Design the upright of a small indoor stand that carries a swivelling boom with a hopping robot leg. It stands on a floor member of 40 x 40 mm slotted profile, whose top is 40 mm above the floor; an M8 bolt comes up through that member and projects 20 mm. At the top, a swivel head slips over the upright with a square skirt, 40.4 mm wide and 13 mm deep, held by two M4 screws on opposite faces, 6.5 mm below the upright's end. The head puts the boom's axis 55 mm above that end, and the boom should run between 350 and 380 mm above the floor. Hops push on the boom's axis with 5 N from any side. The yearly need is three.

The skirt calls for a 40 mm square, and slotted aluminium profile of that size is stock. A length of 270 mm puts the boom's axis at 40 + 270 + 55 = 365 mm, the middle of the allowed band.

The side push bends the foot with 5 x 0.325 = 1.6 N m. Over the 20 mm from the bolt to the post's edge, that is about 80 N of extra pull in an M8 bolt, so one central bolt is enough. The profile's 6.8 mm core is already the tapping size for M8; I thread it 24 mm deep, which leaves 4 mm beyond the bolt's end.

Nothing else is cut. The slots take the M4 nuts for the head at any height, and they can also hold connectors at the foot that stop the post from turning on its bolt. Sawing and one tapped hole are all the machining.

CAD program (build123d, mm):

```python
"""Post."""

from build123d import *

PROFILE, PROFILE_CORNER, SLOT_W, SLOT_LIP, SLOT_ROOM, SLOT_DEEP, SLOT_WEB, CORE_D = 40, 4, 8.2, 4.3, 20, 12.3, 2, 6.8
VOID, VOID_PITCH, VOID_CORNER = 6, 30, 2
POST_L = 270
POST_THREAD = 24
UP = (Align.CENTER, Align.CENTER, Align.MIN)


def boss(at, along, d, length, mode=Mode.ADD):
    with Locations(Plane(at, z_dir=along)):
        Cylinder(d / 2, length, align=UP, mode=mode)


def hole(at, along, d, depth, lead_in=0.0):
    boss(at, along, d, depth, Mode.SUBTRACT)
    if lead_in:
        with Locations(Plane(at, z_dir=along)):
            Cone(d / 2 + lead_in, d / 2, lead_in, align=UP, mode=Mode.SUBTRACT)


def profile_section():
    face, lip, floor = PROFILE / 2, PROFILE / 2 - SLOT_LIP, PROFILE / 2 - SLOT_DEEP
    half = [(face + 1, SLOT_W / 2), (lip, SLOT_W / 2), (lip, SLOT_ROOM / 2), (SLOT_ROOM / 2 + SLOT_WEB, SLOT_ROOM / 2), (floor, floor - SLOT_WEB)]
    with BuildSketch() as section:
        RectangleRounded(PROFILE, PROFILE, PROFILE_CORNER)
        with PolarLocations(0, 4):
            Polygon(*half, *[(x, -y) for x, y in half[::-1]], align=None, mode=Mode.SUBTRACT)
        with GridLocations(VOID_PITCH, VOID_PITCH, 2, 2):
            RectangleRounded(VOID, VOID, VOID_CORNER, mode=Mode.SUBTRACT)
        Circle(CORE_D / 2, mode=Mode.SUBTRACT)
    return section.sketch


with BuildPart() as part:
    extrude(profile_section(), POST_L)
    hole((0, 0, 0), (0, 0, 1), 8, POST_THREAD)

result = part.part
```
